The upper end of a robot's removable front cover, a 3 mm ABS shell of under 1 kg, has to be screwed to the frame from behind. There the shell slopes back at 47.6° to the horizontal, while the frame offers an upright steel tab, 4 mm thick, with a 4.5 mm hole for an M4 x 10 screw. Along the hole's axis, 21.2 mm lie between the tab's front face and the shell's inside. Fill that gap with a piece that gives the screw a durable thread and leaves the painted outside unmarked. There are two such points on each robot, so 400 a year, used indoors.

One end must lie flat on the tab and the other on the slope, so a square bar with one bevelled saw cut does the whole job. It is ABS, 20 mm square, and bonds to the ABS shell without a mark outside.

The bevel is 42.4° from a square cut, which matches the shell's 47.6°. On the screw's axis the block is 21.1 mm long; its upper side measures 12 mm and its lower side 30 mm. The length leaves about 0.1 mm for adhesive. The slanted face is also larger than a square end, which helps the bond.

A 5 mm hole, 11 mm deep, takes a melted-in M4 insert at the square end. The screw reaches 6 mm past the tab, the insert's full length, and the hole ends well short of the slope.

CAD program (build123d, mm):

```python
"""Wedge block. The tab's front face is z = 0, the shell lies toward -z, and +y is up.
The constants ending in _Y or _Z, and TORSO_TOP, are places on the robot, which faces -y and has z up."""

import math
from build123d import *

SHELL = 3  # wall after forming
FRONT_Y = -183
TORSO_TOP = 1269
KNEE_Z, LEAN = 538, 5  # the front is upright to here, then leans back with the screen
BROW_Z, CREST_Y = 1183, -48  # corners of the slope over the screen
BLOCK = 20
INSERT_HOLE = (5, 11)
WEDGE_Y = -62
WEDGE_Z = 1226
DOWN = (Align.CENTER, Align.CENTER, Align.MAX)


def tan(degrees):
    return math.tan(math.radians(degrees))


def holes(d, points, plane=Plane.XY, depth=None):
    """Cuts round holes in the piece being built: through, or from the plane against its normal."""
    discs = [plane * Pos(*p) * Face(Wire.make_circle(d / 2)) for p in points]
    extrude(discs, amount=-(depth or 2000), both=depth is None, mode=Mode.SUBTRACT)


BROW_Y = FRONT_Y + (BROW_Z - KNEE_Z) * tan(LEAN)
SLOPE = math.degrees(math.atan2(TORSO_TOP - BROW_Z, CREST_Y - BROW_Y))


def block(length, d, depth=None):
    """Bonded into a cover while both lie in a fixture that has the frame's holes; the hole opens at z = 0."""
    with BuildPart() as piece:
        Box(BLOCK, BLOCK, length, align=DOWN)
        holes(d, [(0, 0)], depth=depth)
    return piece.part


WEDGE_L = round(WEDGE_Y - BROW_Y - (WEDGE_Z - BROW_Z + (SHELL + 0.1) * math.hypot(1, tan(SLOPE))) / tan(SLOPE), 1)

with BuildPart() as wedge:
    add(block(40, *INSERT_HOLE))
    split(bisect_by=Plane((0, 0, -WEDGE_L), z_dir=(0, -1 / tan(SLOPE), 1)))

result = wedge.part
```
